- Joins a gearmotor to a valve body and keeps its shaft in line with the auger below.
- Datum: the body's top face, heights upwards; angles from the x axis.
- Body: 12 mm reamed bore. Three M2.5 screws come up from below on a 19 mm circle at 60°, 180° and 300°, reaching 5.5.
- Gearhead: 22 diameter, face at 16, pilot 9.98 × 1.5. M2 threads 4 deep on a 17 mm circle at 0°, 120° and 240°.
- A 9 mm coupling spins on the axis, from below the part up to 13.5.
- A syringe support with a 25 mm bore grips the outside from 0 to 9.5.
- The motor's cover tube, 25 outside, has an M23 × 0.5 female thread 6 long and seats at 11.
- Torque up to 0.18 N·m. 600 a year.

Alignment decides how the part is made. It is turned from 6061 bar, with the lower pilot, the outside and the 10 mm bore cut in one holding, so gearhead and body share an axis. The pilot is 11.97 mm in diameter and 2.5 mm long. The bore takes the gearhead's pilot at the top and leaves the coupling 0.5 mm all round.

The main diameter, 24.97 mm, slips into the syringe support. It ends in a shoulder at 11, where the cover tube seats. Above that, a 5 mm spigot carries the M23 × 0.5 thread, with a relief groove so that the tube screws fully home.

Both sets of screws enter from below, because the gearhead covers the top. The M2 screws sit in counterbores 10.5 mm deep. That leaves 5.5 mm under their heads, so an 8 mm screw goes 2.5 mm into the gearhead. The M2.5 threads are 6.5 mm deep, at angles midway between them.

The part in FreeCAD (millimetres):

```python
"""Motor flange."""

import math

import FreeCAD as App
import Part
from FreeCAD import Vector

SLIP = 0.03
LEAD_IN = 0.3  # chamfer on pilots and seats
PITCH = {2: 0.4, 2.5: 0.45, 3: 0.5, 4: 0.7}
CLEAR = {2: 2.4, 2.5: 2.9, 3: 3.4, 4: 4.5}
COUNTERBORE = {2: 4.2, 2.5: 5, 3: 6, 4: 7.7}
RELIEF = 1.3
FINE = 0.5  # pitch of the cover tube's thread
SEAT_D = 12  # the valve body's bore, which takes the lower pilot
FLANGE_BOLTS = [(9.5 * math.cos(math.radians(a)), 9.5 * math.sin(math.radians(a))) for a in (60, 180, 300)]
TUBE_D, FLANGE_H = 25, 11
TUBE_THREAD, SPIGOT_L, PILOT_L, FLANGE_TAP, GEAR_BOLT_H = 23, 5, 2.5, 6.5, 10.5
GEAR_BOLTS = [(8.5 * math.cos(math.radians(a)), 8.5 * math.sin(math.radians(a))) for a in (0, 120, 240)]
GEAR_PILOT = 10


def broken(points):
    """The corners of an outline; a third number on a point chamfers that corner."""
    out = []
    for k, p in enumerate(points):
        if len(p) == 2:
            out.append(p)
            continue
        for q in (points[k - 1], points[(k + 1) % len(points)]):
            run = math.dist(p[:2], q[:2])
            out.append((p[0] + (q[0] - p[0]) * p[2] / run, p[1] + (q[1] - p[1]) * p[2] / run))
    return out


def half_section(points):
    """The face of a round piece from (diameter, height) corners."""
    corners = [Vector(x, 0, z) for x, z in broken([(p[0] / 2, *p[1:]) for p in points])]
    return Part.Face(Part.makePolygon(corners + corners[:1]))


def holes(piece, places, d, depth):
    """Holes up into the piece from the flange's underside."""
    return piece.cut([Part.makeCylinder(d / 2, depth, Vector(x, y, 0)) for x, y in places])


def core_depth(m, depth):
    """How deep the tap drill goes for a blind thread."""
    return depth + 2 * PITCH[m]


def tapped(piece, places, m, depth):
    piece = holes(piece, places, m, depth)
    return holes(piece, places, m - PITCH[m], core_depth(m, depth))


def turned(skin, bore):
    """The face between a skin and a bore, both listed from the bottom up."""
    return half_section([*skin, *bore[::-1]])


def flange_skin():
    top, root = FLANGE_H + SPIGOT_L, TUBE_THREAD - 1.4 * FINE
    return [(SEAT_D - SLIP, -PILOT_L, LEAD_IN), (SEAT_D - SLIP, 0), (TUBE_D - SLIP, 0, LEAD_IN), (TUBE_D - SLIP, FLANGE_H, 0.2), (root, FLANGE_H), (root, FLANGE_H + RELIEF),
            (TUBE_THREAD, FLANGE_H + RELIEF), (TUBE_THREAD, top, 0.4)]


def flange_bore():
    return [(GEAR_PILOT, -PILOT_L), (GEAR_PILOT, FLANGE_H + SPIGOT_L, LEAD_IN)]


flange = turned(flange_skin(), flange_bore()).revolve(Vector(0, 0, 0), Vector(0, 0, 1), 360)
flange = tapped(flange, FLANGE_BOLTS, 2.5, FLANGE_TAP)
flange = holes(flange, GEAR_BOLTS, COUNTERBORE[2], GEAR_BOLT_H)
flange = holes(flange, GEAR_BOLTS, CLEAR[2], FLANGE_H + SPIGOT_L)

result = flange
Part.show(result)
```
